This is the rear half of a toy figure's cat-eared hood; it closes the head and carries a 27 mm speaker (2.2 mm rim, 6 mm deep) and a 3 mm lamp in each ear. Measured from the seam plane and the underside of the neck's flange, the front half's outline is 99.6 mm wide and runs from 2.3 mm below to 92.5 mm above, with ears to 102 mm; the flange is 27 mm wide, 1.7 mm thick and 9.5 mm deep on a neck 21.7 mm wide and 8 mm deep, and headphone rings of 45 mm diameter stand 41 mm to each side, 36 mm up, with lugs 11 mm wide, 1.6 mm thick and 3.6 mm long at top and bottom. The front half's four screw bosses, 4.8 mm across, end 13 mm in front of the seam: two stand 22 mm to each side and 14.5 mm up, two 21 mm to each side and 58.5 mm up. The head must not wobble, the 375 g toy falls from 0.9 m, also onto a headphone, and 200,000 are needed a year.

A shell that must hold many things without extra brackets suits injection-moulded ABS, 1.5 mm thick, in a mould that opens straight back from the seam. Everything inside is therefore a rib or post along that direction.

- Ribs with notches clamp the neck's flange. The notch is 0.04 mm tighter than the flange, and the taper draws it up as the hood closes.
- A 1.3 mm wall stands behind each headphone ring, 0.3 mm off at the seam and, through its draft, about 0.06 mm off at the ring's rear edge. The thin lugs have 0.1 mm of play, so in a fall on the side the wall takes the blow first.
- Four screw wells reach 14.2 mm past the seam, so 8 mm screws do from behind.
- The speaker drops into a round seat behind 19 holes of 2 mm. Two washer-head screws beside it overlap its rim.
- Each ear lamp lies in a half-round pocket at the seam and is cemented.

The part in build123d (millimetres):

```python
"""Hood back. x runs across, y up, with the underside of the neck's flange at y = 137.5, and z back from the seam."""

import math
from functools import cache
from build123d import *

WALL = 1.5
RIB = 1.3
DRAFT = 1.0
RIB_DRAFT = 0.6
PILOT_D = 1.8
CLEAR_D = 2.6
BOSS_D, WELL_D = 4.8, 5.2  # the boss that takes a screw, the well for its head
WELL_WALL, WELL_FLOOR, SPIGOT = 1.1, 1.6, 1.2  # round and under the head; how far a boss enters its well
LAMP_D = 3
LAMP_FLANGE_D = 3.8
HOOD_RIM = [(0, 230), (13, 229), (25, 225.2), (35, 218.7), (43.6, 209), (48.4, 197), (49.6, 184), (49.8, 169), (48.8, 156), (44, 146.5), (35, 140.4), (19, 136.4), (0, 135.2)]
HOOD_CREST = [(0, 214.5, 44), (10, 213.5, 43.5), (19, 210.3, 42.5), (27, 205, 41), (34, 197.7, 39.5), (38.7, 189, 37.5), (41, 179.5, 36.5), (41.6, 168.5, 36), (41, 157, 36), (37.4, 147.6, 36.5), (28.6, 142.2, 37.2), (15, 139.3, 37.5), (0, 138.6, 37.5)]
HOOD_OPENING = [(0, 207.4), (8.5, 206.6), (16, 204.2), (23, 200), (29, 194), (32.8, 186.6), (34.4, 179), (34.9, 169), (34.8, 158), (32.2, 149), (24.7, 144.2), (13, 142.1), (0, 141.7)]
HOOD_CENTRE, HOOD_BACK_DEPTH = (0, 181), 35  # depth
FACE_SEAT, OPENING_DRAFT = 23, 3  # floor of the hood's opening
EAR_RIM = [(32, 239.5), (39.8, 236.6), (44.4, 229.3), (45.6, 219), (43.6, 209), (37, 203), (27, 204), (17, 211), (12, 221), (15.2, 230.6), (23, 237.1)]
EAR_CENTRE, EAR_DEPTH = (31, 222), 13
EAR_LAMP = (30.5, 223.5)  # its flange
PHONE_Z, PHONE_R, PHONE_X = 173.5, 22.5, 41  # PHONE_X: the ring's inner end
PHONE_LUG, PHONE_SEAT_R = (3.6, 11, 1.6), 19.5  # the ring's lugs, and the opening in the wall behind it
HOOD_SCREWS, HOOD_MEET = [(-22, 152), (22, 152), (-21, 196), (21, 196)], 13
SPEAKER_Z, SPEAKER_D, SPEAKER_SEAT, SPEAKER_RIM = 181, 27, 28, 2.2
SPEAKER_SCREWS = [(-16.4, SPEAKER_Z), (16.4, SPEAKER_Z)]
NECK_W, NECK_DEPTH, NECK_FLANGE_W, NECK_FLANGE_Z, NECK_FLANGE_T = 21.7, 8, 27, 137.5, 1.7
NECK_RIBS, NECK_GRIP = (5, 12.2), 0.02  # ribs of the hood, and how tight their notches sit on the flange


def sin(angle):
    return math.sin(math.radians(angle))


def cos(angle):
    return math.cos(math.radians(angle))


def tan(angle):
    return math.tan(math.radians(angle))


def both(half):
    """A closed outline from its half on +x."""
    return [*half, *[(-p[0], *p[1:]) for p in half[-2:0:-1]]]


def fade(t):
    """From 0 to 1 without a kink."""
    t = min(max(t, 0), 1)
    return t * t * (3 - 2 * t)


@cache
def quarter(width, height, full, count, flank=None):
    """Steps along a quarter oval from (1, 0) to (0, 1), closer where it turns. full: 2 an ellipse, 3 fuller; flank: the same for its side alone."""
    fine = [(max(cos(90 * fade(k / 360)), 0) ** (2 / full), sin(90 * fade(k / 360)) ** (2 / (flank or full))) for k in range(361)]
    run, length = [0], 0
    for a, b in zip(fine, fine[1:]):
        across, up = (a[0] - b[0]) * width, (b[1] - a[1]) * height
        length += math.hypot(across, up)
        run.append(length + math.atan2(across, up) * height / 4)
    return [fine[0], *[fine[min(range(361), key=lambda i: abs(run[i] - run[-1] * k / count))] for k in range(1, count)], (0, 1)]


def dome(rim, centre, depth, full, base=0, crown=None, relief=None, count=10):
    """Contours of a dome over rim. Toward its top they take the outline crown; relief(x, y) lifts the surface."""
    middle, loops = Vector(centre), []
    reach = sum((Vector(p) - middle).length for p in rim) / len(rim)
    steps = quarter(reach, depth, full, count)
    for size, rise in [*steps[:-1], (steps[-2][0] / 4, (1 - (steps[-2][0] / 4) ** full) ** (1 / full))]:
        size *= 1 - 2 * tan(DRAFT) * rise * depth / reach
        blend = fade((1 - size) / 0.45)
        plan = [middle + (Vector(p) + (Vector(q) - Vector(p)) * blend - middle) * size for p, q in zip(rim, crown or rim)]
        loops.append([Vector(p.X, p.Y, base + rise * (depth + (relief(p.X, p.Y) if relief else 0))) for p in plan])
    return [*loops[:-1], level(loops[-1])]


def level(loop, z=None):
    z = sum(p.Z for p in loop) / len(loop) if z is None else z
    return [Vector(p.X, p.Y, z) for p in loop]


def heading(before, here, after):
    """The direction of a curve at the middle one of three points."""
    a, b = here - before, after - here
    return (a + b if min(a.length, b.length) < 1e-9 else a * (b.length / a.length) + b * (a.length / b.length)).normalized()


def inset(loops, wall, past=1, top=None, ends=None):
    """The contours moved inward by wall (a number, or one for each contour).
    Those of a dome: the first drops by past and the last stays level. Those of a tube: first and last fall on the planes in ends."""
    count, moved = len(loops[0]), []
    for k, loop in enumerate(loops):
        below, above, step = loops[max(k - 1, 0)], loops[min(k + 1, len(loops) - 1)], wall[k] if isinstance(wall, list) else wall
        normals = [heading(loop[i - 1], p, loop[(i + 1) % count]).cross(heading(below[i], p, above[i])).normalized() for i, p in enumerate(loop)]
        if k == 0:
            hand = math.copysign(1, normals[0].dot(loop[0] - loop[count // 2]))
        moved.append([p - n * (step * hand) for p, n in zip(loop, normals)])
    if not ends:
        return [level(moved[0], loops[0][0].Z - past), *moved[1:-1], level(moved[-1], top)]
    onto = lambda loop, toward, plane: [p + (q - p) * ((plane.origin - p).dot(plane.z_dir) / (q - p).dot(plane.z_dir)) for p, q in zip(loop, toward)]
    return [onto(moved[0], moved[1], ends[0]), *moved[1:-1], onto(moved[-1], moved[-2], ends[1])]


def closed(loop, like=None):
    """A smooth closed wire through the points, paced as the points of like are spaced."""
    like, knots = [Vector(p) for p in like or loop], [0]
    for a, b in zip(like, like[1:] + like[:1]):
        knots.append(knots[-1] + (b - a).length)
    return Wire([Edge.make_spline([Vector(p) for p in loop], periodic=True, parameters=knots)])


def evened(loops, count):
    """Contours at even steps on smooth curves through the given ones: a loft through uneven ones waves."""
    run = [0]
    for a, b in zip(loops, loops[1:]):
        run.append(run[-1] + sum((q - p).length for p, q in zip(a, b)) / len(a))
    rates = [[(q - p) / (t1 - t0) for p, q in zip(a, b)] for a, b, t0, t1 in zip(loops, loops[1:], run, run[1:])]
    slopes = [[(p * (t2 - t1) + q * (t1 - t0)) / (t2 - t0) for p, q in zip(a, b)] for a, b, t0, t1, t2 in zip(rates, rates[1:], run, run[1:], run[2:])]
    slopes = [[p * 2 - q for p, q in zip(rates[0], slopes[0])], *slopes, [p * 2 - q for p, q in zip(rates[-1], slopes[-1])]]
    out = []
    for i in range(1, count):
        k = max(j for j in range(len(loops) - 1) if run[j] <= run[-1] * i / count)
        step = run[k + 1] - run[k]
        t = (run[-1] * i / count - run[k]) / step
        out.append([a + (b - a) * fade(t) + (p * (1 - t) - q * t) * (t * (1 - t) * step) for a, b, p, q in zip(loops[k], loops[k + 1], slopes[k], slopes[k + 1])])
    return [loops[0], *out, loops[-1]]


def lofted(loops, like=0, count=None, ruled=False):
    """A solid through the contours."""
    return Solid.make_loft([closed(loop, loops[like]) for loop in (loops if ruled else evened(loops, count or max(2 * len(loops), 20)))], ruled)


def shrunk(outline, by):
    """A flat outline's points moved inward."""
    flat = [Vector(p[0], p[1]) for p in outline]
    hand = math.copysign(1, sum(a.X * b.Y - a.Y * b.X for a, b in zip(flat, flat[1:] + flat[:1])))
    return [p + Vector(0, 0, hand).cross(heading(flat[i - 1], p, flat[(i + 1) % len(flat)])) * by for i, p in enumerate(flat)]


def post(at, z0, z1, d, draft=RIB_DRAFT):
    """A round post or hole, d across at z0, that widens toward z1."""
    plane = Plane((at[0], at[1], z0), x_dir=(1, 0, 0), z_dir=(0, 0, z1 - z0))
    return Solid.make_cone(d / 2, d / 2 + abs(z1 - z0) * tan(draft), abs(z1 - z0), plane) if draft else Solid.make_cylinder(d / 2, abs(z1 - z0), plane)


def block(x0, x1, y0, y1, z0, z1, draft=RIB_DRAFT, r=0):
    """A rib or pocket that has these sizes at z0 and widens toward z1; r rounds its corners."""
    ends = []
    for z, grow in ((z0, 0), (z1, abs(z1 - z0) * tan(draft))):
        wire = Wire.make_rect(abs(x1 - x0) + 2 * grow, abs(y1 - y0) + 2 * grow)
        ends.append(Pos((x0 + x1) / 2, (y0 + y1) / 2, z) * (wire.fillet_2d(r + grow, wire.vertices()) if r else wire))
    return Solid.make_loft(ends, True)


def turned(profile, axis=Axis.Z):
    """A solid of revolution from its corners (radius, place along the axis)."""
    corners = [(r, 0, h) if axis == Axis.Z else (h, 0, r) if axis == Axis.X else (0, h, r) for r, h in profile]
    return Solid.revolve(Face(Wire.make_polygon(corners)), 360, axis)


def well(at, seat, mouth, spigot=SPIGOT):
    """What a screw needs in the piece under its head, which meets a boss at z = seat: the tube, and the holes in it."""
    way = math.copysign(1, mouth - seat)
    tube = post(at, seat - way * spigot, mouth, WELL_D + 2 * WELL_WALL)
    holes = [post(at, seat + way * WELL_FLOOR, mouth + way * 6, WELL_D), post(at, seat - way * 0.5, seat + way * (WELL_FLOOR + 0.5), CLEAR_D)]
    return tube, holes + [post(at, seat, seat - way * (spigot + 1), BOSS_D + 0.2, 3)] * bool(spigot)


def pilot(at, z0, z1):
    """The hole that a tapping screw cuts its thread in, with a lead-in at z0."""
    way = math.copysign(1, z1 - z0)
    return Pos(at[0], at[1]) * turned([(0, z0 - way * 0.2), (PILOT_D / 2 + 0.4, z0 - way * 0.2), (PILOT_D / 2, z0 + way * 0.4), (PILOT_D / 2 - abs(z1 - z0) * tan(RIB_DRAFT), z1), (0, z1)])


def lamp_seat():
    """The room of a lamp that points along +y, its flange at the origin."""
    body, flange = LAMP_D / 2 + 0.05, LAMP_FLANGE_D / 2 + 0.1
    return turned([(0, -3), (body, -3), (body, -0.1), (flange, -0.1), (flange, 1.1), (body, 1.1), (body, 4), (0, 4)], Axis.Y)


def hood_front_contours():
    """From the seam over the crest of the rolled edge, and down the opening to the face's seat."""
    lines = []
    for rim, crest, lip in zip(both(HOOD_RIM), both(HOOD_CREST), zip(shrunk(both(HOOD_OPENING), 0), shrunk(both(HOOD_OPENING), 1))):
        depth, rim, crest, inward = crest[2], Vector(rim), Vector(crest[:2]), lip[1] - lip[0]
        flank = 2.2 + 2.3 * fade((228 - rim.Y) / 40) + 3.5 * fade((156 - rim.Y) / 22)
        line = [crest + (rim - crest) * size * (1 - 0.09 * rise) + Vector(0, 0, depth * rise) for size, rise in quarter((rim - crest).length, depth, 2, 10, flank)]
        drop = 0.9 * (lip[0] - crest).length
        line += [crest + (lip[0] - crest) * (sin(a) / sin(80)) + Vector(0, 0, depth - drop * (1 - cos(a))) for a in (28, 55, 80)]
        deep = line[-1].Z - FACE_SEAT
        lines.append(line + [lip[0] + inward * (0.15 + deep * t * tan(OPENING_DRAFT)) + Vector(0, 0, FACE_SEAT + deep * (1 - t)) for t in (0.2, 0.55, 1)])
    return [list(loop) for loop in zip(*lines)]


@cache
def hood_skin(front, wall=0):
    """Half the hood with its ears; with wall, what lies so far inside."""
    head = hood_front_contours() if front else dome(both(HOOD_RIM), HOOD_CENTRE, HOOD_BACK_DEPTH, 2.5)
    ear = dome(EAR_RIM, EAR_CENTRE, EAR_DEPTH, 2.1, count=6)
    if wall:
        head, ear = inset(head, wall, top=FACE_SEAT - wall if front else None), inset(ear, wall)
    with BuildPart() as skin:
        add([lofted(head), lofted(ear), lofted([[Vector(-p.X, p.Y, p.Z) for p in loop] for loop in ear])])
    return skin.part


def hood_ribs():
    """Ribs whose notches take the lugs of the headphones, the walls that back their rings, and the ribs that clamp the neck's flange."""
    reach, wall, (inner, outer) = PHONE_R + PHONE_LUG[0] - 1.2, PHONE_X - 0.3, NECK_RIBS
    seat = lambda s: block(s * (wall - RIB), s * wall, PHONE_Z - reach, PHONE_Z + reach, 0, 50) - Pos(0, PHONE_Z) * turned([(0, s * 36), (PHONE_SEAT_R, s * 36), (PHONE_SEAT_R, s * 43), (0, s * 43)], Axis.X)
    return [*[block(s * (PHONE_X - 2.6), s * 52, PHONE_Z + v * reach - RIB / 2, PHONE_Z + v * reach + RIB / 2, 0, 50) for s in (1, -1) for v in (1, -1)], seat(1), seat(-1),
            *[block(s * x - RIB / 2, s * x + RIB / 2, 130, NECK_FLANGE_Z + 5, start, 50) for x, start in ((inner, NECK_DEPTH - 1), (outer, 0)) for s in (1, -1)]]


def hood_openings():
    """What opens at the seam in both halves: headphones and neck. The hood's screws draw the notch tight on the taper of the flange."""
    phones = [Pos(0, PHONE_Z) * turned([(0, s * (PHONE_X - 0.05)), (PHONE_R + 0.3, s * (PHONE_X - 0.05)), (PHONE_R + 0.3, s * 53), (0, s * 53)], Axis.X) for s in (1, -1)]
    return [*phones, block(-NECK_W / 2 - 0.05, NECK_W / 2 + 0.05, 130, 138, NECK_DEPTH + 0.1, -1, DRAFT),
            block(-NECK_FLANGE_W / 2 - 0.2, NECK_FLANGE_W / 2 + 0.2, NECK_FLANGE_Z + NECK_GRIP, NECK_FLANGE_Z + NECK_FLANGE_T - NECK_GRIP, NECK_DEPTH + 1.55, -1, DRAFT)]


def lug_notches():
    reach = PHONE_R + PHONE_LUG[0] - 1.2
    return [block(s * (PHONE_X - 0.1), s * (PHONE_X + PHONE_LUG[2] + 0.1), PHONE_Z + v * reach - 1.5, PHONE_Z + v * reach + 1.5, PHONE_LUG[1] / 2 + 0.1, -1) for s in (1, -1) for v in (1, -1)]


wells = [well(at, -HOOD_MEET, 46) for at in HOOD_SCREWS]
speaker, lamps = (0, SPEAKER_Z), [(s * EAR_LAMP[0], EAR_LAMP[1]) for s in (1, -1)]
with BuildPart() as room:
    add(hood_skin(False, WALL))
    add([*hood_ribs(), *[tube for tube, _ in wells], post(speaker, SPEAKER_SEAT - SPEAKER_RIM, 50, SPEAKER_D + 2.6),
         *[post(at, SPEAKER_SEAT - SPEAKER_RIM, 50, BOSS_D) for at in SPEAKER_SCREWS], *[block(x - 3.2, x + 3.2, y - 1.1, y + 2.1, 0, 16) for x, y in lamps]], mode=Mode.SUBTRACT)
    add([post(speaker, SPEAKER_SEAT, SPEAKER_SEAT - 3, SPEAKER_D + 0.2, DRAFT), post(speaker, SPEAKER_SEAT + 2.5, SPEAKER_SEAT - 2, SPEAKER_D - 2.4, DRAFT)])
    add(hood_skin(False, WALL) & post(speaker, 45, SPEAKER_SEAT - 1, SPEAKER_D - 3.4, DRAFT))
with BuildPart() as hood:
    add(hood_skin(False))
    add(room.part, mode=Mode.SUBTRACT)
    add([tube & block(-60, 60, 120, 240, -30, 1, 0) for tube, _ in wells])
    add([*hood_openings(), *lug_notches(), *[hole for _, holes in wells for hole in holes], *[Pos(at) * lamp_seat() for at in lamps],
         *[pilot(at, SPEAKER_SEAT - SPEAKER_RIM, SPEAKER_SEAT + 4.4) for at in SPEAKER_SCREWS]], mode=Mode.SUBTRACT)
    with BuildSketch(Plane.XY.offset(SPEAKER_SEAT + 3)):  # sound holes
        with Locations(speaker):
            Circle(1)
            for ring in (1, 2):
                with PolarLocations(4.4 * ring, 6 * ring):
                    Circle(1)
    extrude(amount=8, mode=Mode.SUBTRACT)

result = hood.part
```
